- Wheel body between a gearmotor's shaft and a rubber tyre, on a low-priced teaching robot.
- Datum: the axle, with z = 0 at the tyre's middle and +z away from the robot.
- Shaft: 5.4 mm round with two flats 3.7 mm apart, flatted from z -20.0 to its end at z -11.6. The gearbox begins at z -20.0. The wheel is pushed on by hand, must stay on, and comes off for repair.
- Tyre: 27 mm wide. Its two beads need seats of 48.4 mm diameter from |z| 8.6 to 11.0 and must be held on both sides. Outside the beads, the tyre leaves an opening that widens from 53 mm to 53.8 mm at |z| 13.5.
- Loads: 4.2 N radial, 2.7 N sideways at a radius of 32.5 mm, 0.17 N m at stall.
- Indoor floors, with knocks against furniture.
- Quantity: 12,000 a year.

At 12,000 a year a spoked wheel with a shaped socket belongs in an injection mould. ABS is tough enough for knocks and takes a press fit.

The socket covers 8 mm of the shaft's flats, stops on the shaft's end and stays 0.4 mm clear of the gearbox. The flats carry the torque. A small crush rib on each makes the fit 0.2 mm tight, so small moulding errors don't decide whether the wheel stays on. Behind the socket floor a narrow core continues and leaves 2.4 mm at the hub's face, which avoids a thick lump that would sink.

Five spokes, 2.4 mm thick, each have a rib behind them that starts at 1.2 mm and carries side load into the socket. The hub sits 2.8 mm behind the rim's outer face, so furniture meets the lip first.

A 53 mm lip and a 1.2 mm high rib hold each bead. That channel is an undercut, so two slides form it. The bore drafts 1° both ways from the back of the spokes.

The model, in build123d:

```python
"""Rim."""

import math
from build123d import *

UP = (Align.CENTER, Align.CENTER, Align.MIN)
DOWN = (Align.CENTER, Align.CENTER, Align.MAX)
SIDES = (1, -1)
WHEEL_W = 27
TRACK = 128
GEARBOX_Y = 34  # from the robot's middle to the middle plane of a gearbox
LIP_D = 53
LIP_W = 2.5
LIP_R = 0.9
MOUTH_D, FLARE_DEPTH = 48.6, 2.5
BORE_D = 44.4
RIM_WALL = 2
LEDGE_W, LEDGE_T = 1, 1.3  # a ring in the bore joins the spokes' tips
DRAFT = 1
BEAD_W = 2.4
BEAD_RIB_H, BEAD_RIB_W = 1.2, 1.2
SPOKES = 5
SPOKE_T = 2.4
SPOKE_TIP_W = 7.4
SPOKE_TAPER = 11  # each flank
SPOKE_DRAFT = 8
SPOKE_ROOT_R = 3
SPOKE_EDGE_R = 1
SPOKE_TIP_Z = 8.7
HUB_Z = 10.7
DISH_D, DISH_FLOOR_D, DISH_DEPTH, DISH_R = 14, 11, 3.5, 1
BOSS_D, BOSS_H = 7, 1.2  # in the middle of the dish
RIB_T = 1.2
RIB_HUB_Z, RIB_TIP_Z = -4, 1
SOCKET_OD = 9.2
SOCKET_DEPTH = 8
GRIP_RIB_H, GRIP_RIB_R, GRIP_RIB_LEAD = 0.1, 0.25, 2  # a crush rib on each flat of the socket: 0.2 tight on the shaft
SOCKET_CORE = (4.2, 2.9)
CORE_DRAFT = 0.6
ROOT_R = 0.5
LEAD_IN = 0.4
BOX_T = 18.8
SHAFT_D, SHAFT_FLATS, SHAFT_OUT = 5.4, 3.7, 9
SEAT_R = BORE_D / 2 + RIM_WALL  # where the tyre's beads sit
SOCKET_FLOOR_Z = GEARBOX_Y + BOX_T / 2 + SHAFT_OUT - TRACK / 2
SOCKET_MOUTH_Z = SOCKET_FLOOR_Z - SOCKET_DEPTH
WAIST_Z = SPOKE_TIP_Z - SPOKE_T  # the bore is narrowest at the back of the spokes
DISH_FLOOR_Z = HUB_Z - DISH_DEPTH
DISC_R = BORE_D / 2 + RIM_WALL / 2  # the spokes end inside the barrel


def both_sides(points):
    return [(x, side * y) for x, y in points for side in SIDES]


def flatted(d, flats):
    """A circle with two flats across y."""
    with BuildSketch() as section:
        Circle(d / 2)
        Rectangle(2 * d, flats, mode=Mode.INTERSECT)
    return section.sketch


def bore_r(z):
    """Inside of the rim's barrel, drafted both ways from its waist."""
    return BORE_D / 2 + math.tan(math.radians(DRAFT)) * abs(z - WAIST_Z)


def barrel_section():
    """A lip and a bead rib on each side hold the tyre's beads."""
    face = WHEEL_W / 2
    lip, flare = face - LIP_W, face - FLARE_DEPTH
    rib = lip - BEAD_W
    half = [(SEAT_R, rib - BEAD_RIB_W - 0.2), (SEAT_R + BEAD_RIB_H, rib - BEAD_RIB_W), (SEAT_R + BEAD_RIB_H, rib - 0.1), (SEAT_R, rib),
            (SEAT_R, lip), (LIP_D / 2, lip + 0.2), (LIP_D / 2, face), (MOUTH_D / 2, face)]
    bore = [(bore_r(z), z) for z in (flare, WAIST_Z, -flare)]
    with BuildSketch() as section:
        Polygon(*[(r, -z) for r, z in half[::-1]], *half, *bore, align=None)
        fillet([v for v in section.vertices() if abs(v.Y) == face], LIP_R)
        fillet([v for v in section.vertices() if abs(v.Y) == flare and v.X < SEAT_R], FLARE_DEPTH)
        fillet([v for v in section.vertices() if abs(v.X - SEAT_R) < 0.01], ROOT_R)
    return section.sketch


def disc_back():
    """Back of the dished hub and of the spokes, from the axle outward."""
    wall = SPOKE_T * 0.7
    shoulder = (DISH_D / 2 + wall, HUB_Z - SPOKE_T)
    with BuildLine() as back:
        Polyline((0, DISH_FLOOR_Z - SPOKE_T), (DISH_FLOOR_D / 2 + wall, DISH_FLOOR_Z - SPOKE_T), shoulder)
        TangentArc(shoulder, (BORE_D / 2, WAIST_Z), tangent=(1, 0))
        Line((BORE_D / 2, WAIST_Z), (DISC_R, WAIST_Z))
        fillet(back.vertices().sort_by_distance(shoulder)[0], DISH_R)
    return back.line


def spoke_window():
    """The room between two tapered spokes, which opens toward the show side."""
    flank, middle = Vector(1, 0).rotate(Axis.Z, -SPOKE_TAPER), Vector(1, 0).rotate(Axis.Z, 180 / SPOKES)
    tip = Vector(BORE_D / 2, SPOKE_TIP_W / 2)
    root, far = middle * (tip.cross(flank).Z / middle.cross(flank).Z), tip + flank * 3 * RIM_WALL
    with BuildPart() as window:
        with BuildSketch(Plane.XY.offset(WAIST_Z - 0.5)) as plan:
            Polygon(root, far, middle * BORE_D, Vector(far.X, -far.Y).rotate(Axis.Z, 360 / SPOKES), align=None)
            fillet(plan.vertices().sort_by_distance((0, 0, 0))[0], SPOKE_ROOT_R)
        extrude(amount=WHEEL_W / 2 - WAIST_Z, taper=-SPOKE_DRAFT)
    return window.part


def spoke_rib():
    with BuildPart() as rib:
        with BuildSketch(Plane.XZ):
            Polygon((SOCKET_OD / 2 - 1, RIB_HUB_Z), (DISC_R, RIB_TIP_Z), (DISC_R, WAIST_Z + 1), (DISH_D / 2 + 1.4, HUB_Z - 1.5),
                    (DISH_FLOOR_D / 2 + 0.7, DISH_FLOOR_Z - 1), (SOCKET_OD / 2 - 1, DISH_FLOOR_Z - 1), align=None)
        extrude(amount=RIB_T, both=True)
        with BuildSketch(Plane.YZ), Locations((0, RIB_HUB_Z)):
            Trapezoid(RIB_T, WHEEL_W / 2 - RIB_HUB_Z, 90 + CORE_DRAFT, align=(Align.CENTER, Align.MIN))
        extrude(amount=BORE_D, mode=Mode.INTERSECT)
    return rib.part


with BuildPart() as rim:
    # Crowned spokes round a dished hub
    with BuildSketch(Plane.XZ) as disc:
        with BuildLine():
            add(disc_back())
            Polyline((DISH_D / 2, HUB_Z), (DISH_FLOOR_D / 2, DISH_FLOOR_Z), (0, DISH_FLOOR_Z), (0, DISH_FLOOR_Z - SPOKE_T))
            TangentArc((DISH_D / 2, HUB_Z), (DISC_R, SPOKE_TIP_Z), tangent=(1, 0))
            Line((DISC_R, WAIST_Z), (DISC_R, SPOKE_TIP_Z))
        make_face()
        fillet([v for v in disc.vertices() if min(abs(v.X - DISH_D / 2), abs(v.X - DISH_FLOOR_D / 2)) < 0.01], DISH_R)
    revolve(axis=Axis.Z)
    with PolarLocations(0, SPOKES):
        add(spoke_window(), mode=Mode.SUBTRACT)
    front = max((f for f in rim.faces() if f.normal_at().Z > 0.9), key=lambda f: f.area)
    fillet([e for e in front.edges() if e.geom_type != GeomType.CIRCLE], SPOKE_EDGE_R)

    # Barrel
    with BuildSketch(Plane.XZ):
        add(barrel_section())
    revolve(axis=Axis.Z)

    # Socket tube, and a rib behind each spoke
    with BuildSketch(Plane.XY.offset(SOCKET_MOUTH_Z)):
        Circle(SOCKET_OD / 2)
    extrude(amount=DISH_FLOOR_Z - SPOKE_T / 2 - SOCKET_MOUTH_Z, taper=-CORE_DRAFT)
    fillet(rim.edges(Select.NEW).filter_by(GeomType.CIRCLE), DISH_R)
    with PolarLocations(0, SPOKES):
        add(spoke_rib())
    fillet(rim.edges(Select.NEW), ROOT_R)

    # Ring in the bore, and boss in the dish
    with BuildSketch(Plane.XZ) as ledge:
        with Locations((BORE_D / 2, WAIST_Z + LEDGE_T / 2)):
            Rectangle(2 * LEDGE_W, LEDGE_T)
        fillet(ledge.vertices().group_by(Axis.X)[0].sort_by(Axis.Y)[-1], ROOT_R)
    revolve(axis=Axis.Z)
    with Locations((0, 0, DISH_FLOOR_Z)):
        Cylinder(BOSS_D / 2, BOSS_H, align=UP)
    fillet(rim.edges(Select.LAST).filter_by(GeomType.CIRCLE), ROOT_R)

    # Socket for the 5.4 x 3.7 flatted shaft of a TT gear motor, cored out behind its floor
    with BuildSketch(Plane.XY.offset(SOCKET_MOUTH_Z)):
        add(flatted(SHAFT_D, SHAFT_FLATS))
    extrude(amount=SOCKET_DEPTH, mode=Mode.SUBTRACT)
    chamfer(rim.faces().sort_by(Axis.Z)[0].inner_wires()[0].edges(), LEAD_IN)
    with Locations(*both_sides([(0, SHAFT_FLATS / 2 + GRIP_RIB_R - GRIP_RIB_H)])), Locations((0, 0, SOCKET_MOUTH_Z + GRIP_RIB_LEAD)):
        Cylinder(GRIP_RIB_R, SOCKET_DEPTH - GRIP_RIB_LEAD, align=UP)
        Cone(GRIP_RIB_H, GRIP_RIB_R, GRIP_RIB_LEAD - LEAD_IN, align=DOWN)
    with BuildSketch(Plane.XY.offset(SOCKET_FLOOR_Z)):
        SlotOverall(*SOCKET_CORE)
    extrude(amount=DISH_FLOOR_Z + BOSS_H - SPOKE_T - SOCKET_FLOOR_Z, taper=CORE_DRAFT, mode=Mode.SUBTRACT)

result = rim.part
```
